Needed: the narrow strip of skin above the scanner slot of a robot's base, round its 260 mm front and the two 45 degree facets beside it, each 127 mm long. It reaches from 232 mm above the floor to the top of the chassis, where a 5 mm plate lies from 264 to 269 mm, its edge 3 mm inside the skin. That plate has four M4 threads 11 mm inside the skin's outer face: two on the front, 70 mm either side of the middle, and one on each facet, 20 mm from its middle toward the flank. Each wall carries a bonded distance sensor with two 16 mm eyes 21 mm apart and a case of 44 × 20 mm, which must stay below the plate. Nothing may hang into the slot. The cabinet's front skin rests on the strip's top, with slots over the heads of the four screws, and these screws also bond the strip electrically to the chassis. Otherwise it bears only the sensors, 20 g each, and knocks by hand; 200 are made a year.

With the slot open below, the strip can be held only at its top. I fold it from 1.2 mm steel, and a 19 mm flange on each wall turns inward over the chassis plate and takes the four screws. It lies flat on the plate, which takes the weight of the cabinet's skin straight through it. Flange and corner bends together keep the 38 mm wall stiff, so its lower edge can stay a plain cut that takes nothing from the scanner's view.

The sensors' eyes sit at 252 mm. Their 20 mm cases then end at 262, 2 mm below the plate, and start 10 mm above the slot. The holes are 16.4 mm, which leaves 0.2 mm all round each eye.

The strip ends 1 mm short of the corner at each flank, and the next cover 0.6 mm, so that they can meet without rubbing. With 0.6 mm on both it would be too little: both ends are cut square, so their inner edges would come within 2 × (0.6 × cos 22.5° − 1.2 × sin 22.5°) = 0.19 mm, and two coats of powder, some 0.08 mm each, would nearly fill that. The strip's 1 mm leaves 0.58 mm between the bare edges, and some 0.4 mm between the coated ones. The flanges are bent before the corners, and their ends are mitred to let the corners close. Black powder finishes it, but the seats of the four screws' heads stay bare for the bond.

CAD program (build123d, mm):

```python
"""Base band."""

import math
from build123d import *

WIDTH, LENGTH, FACET = 440, 460, 90
FRONT, FRONT_RIGHT, RIGHT, REAR_RIGHT, REAR, REAR_LEFT, LEFT, FRONT_LEFT = range(8)
FRONT_FACETS = (FRONT_LEFT, FRONT_RIGHT)
SKIN = 1.2
LIP, LIP_HOLE, SEAM = 19, 11, 1  # return flanges of the covers, their screw line, setback at a seam (the next cover's is 0.6)
CLEAR = {3: 3.4, 4: 4.5, 5: 5.5, 6: 6.6}
FLOOR_T = 6
TOP_T = 5
PILLAR_L = 186
Z_FLOOR = 72  # underside of the floor plate: the casters' mounting height
Z_BAY = Z_FLOOR + FLOOR_T
Z_ROOF = Z_BAY + PILLAR_L
Z_TOP = Z_ROOF + TOP_T
Z_WAIST = Z_TOP + SKIN
Z_BAND = 232
SONAR_PITCH = 21
SONAR_D = 16
BASE_SONARS = [(LEFT, 23, 160), (FRONT_LEFT, 0, 252), (FRONT, 0, 252), (FRONT_RIGHT, 0, 252), (RIGHT, -23, 160)]
FRONT_LIP_SCREWS = [(FRONT_LEFT, -20), (FRONT, -70), (FRONT, 70), (FRONT_RIGHT, 20)]


def octagon(width, length, corner):
    """Corners of a rectangle with four facets, anticlockwise from the front left."""
    x, y = width / 2, length / 2
    return [(corner - x, -y), (x - corner, -y), (x, corner - y), (x, y - corner), (x - corner, y), (corner - x, y), (-x, y - corner), (-x, corner - y)]


def plan(inset=0.0):
    return octagon(WIDTH - 2 * inset, LENGTH - 2 * inset, FACET - inset * (2 - math.sqrt(2)))


def wall(face, u=0.0, z=0.0, out=0.0):
    """A plane on the outside of one of the eight walls: x along it, y up, z outward."""
    a, b = (Vector(*plan()[k % 8]) for k in (face, face + 1))
    along = (b - a).normalized()
    outward = along.cross(Vector(0, 0, 1))
    return Plane((a + b) / 2 + along * u + outward * out + Vector(0, 0, z), along, outward)


def on_wall(spots, out=0.0):
    return [wall(*spot, out).location for spot in spots]


def on_lips(spots, z):
    """Places of the screws in the covers' return flanges."""
    return [Pos(wall(face, u, z, -LIP_HOLE).origin) for face, u in spots]


def folded(points, t):
    """Section of folded sheet: the metal lies to the left of the line through the points."""
    points = [Vector(*p) for p in points]
    ways = [(b - a).normalized() for a, b in zip(points, points[1:])]
    lefts = [Vector(-w.Y, w.X) for w in ways]
    mitres = [lefts[0], *((a + b) / (1 + a.dot(b)) for a, b in zip(lefts, lefts[1:])), lefts[-1]]
    other = [p + m * t for p, m in zip(points, mitres)]
    turns_left = [a.cross(b).Z > 0 for a, b in zip(ways, ways[1:])]
    with BuildSketch() as section:
        with BuildLine():
            FilletPolyline(*points, radius=[2 * t if left else t for left in turns_left])
            FilletPolyline(*other, radius=[t if left else 2 * t for left in turns_left])
            Line(points[0], other[0])
            Line(points[-1], other[-1])
        make_face()
    return section.sketch


def cover_section(first, last, inset=0.0, reach=None):
    """Section of a cover round the walls first to last; reach: how far it runs onto the two outer ones."""
    points = [Vector(*plan(inset)[k % 8]) for k in range(first, first + (last - first) % 8 + 2)]
    for end, corner in ((0, 1), (-1, -2)):
        run = points[end] - points[corner]
        points[end] = points[corner] + run.normalized() * (reach or run.length - SEAM)
    return folded(points, SKIN)


def lip(face, z, up, u0=None, u1=None, width=LIP):
    """A mitred return flange of a cover, its outside at height z; up is 1 at the top and -1 at the bottom."""
    half = (Vector(*plan()[face]) - Vector(*plan()[(face + 1) % 8])).length / 2 - 2 * SKIN
    u0, u1 = u0 or -half, u1 or half
    mitre = (LIP - 2 * SKIN) * math.tan(math.radians(22.5))
    with BuildPart() as flange:
        line = [(0, -up * 3 * SKIN), (0, 0), (-width, 0)][::up]
        extrude(Plane((u0, 0, 0), (0, 0, 1), (-1, 0, 0)) * folded(line, SKIN), u1 - u0, dir=(1, 0, 0))
        with BuildSketch(Plane.XZ):
            for u, way in ((u0, 1), (u1, -1)):
                Polygon(*[(u, -2 * SKIN), (u, -LIP), (u + way * mitre, -LIP)][::way], align=None)
        extrude(amount=2 * SKIN, both=True, mode=Mode.SUBTRACT)
    return wall(face, 0, z) * flange.part


RELIEF = 2.5 * SKIN  # a wall ends this far short of its flange's outside where it turns a corner


def sonar_holes(spots):
    return [place * Pos(k * SONAR_PITCH / 2, 0) for place in on_wall(spots) for k in (-1, 1)]


with BuildPart() as band:
    extrude(Pos(0, 0, Z_BAND) * cover_section(FRONT_LEFT, FRONT_RIGHT), Z_WAIST - Z_BAND - RELIEF, dir=(0, 0, 1))
    add([lip(face, Z_WAIST, 1) for face in (FRONT, *FRONT_FACETS)])
    with Locations(*on_lips(FRONT_LIP_SCREWS, Z_WAIST)):
        Hole(CLEAR[4] / 2, 2)
    with Locations(*sonar_holes(BASE_SONARS[1:4])):
        Hole(SONAR_D / 2 + 0.2, 2)

result = band.part
```
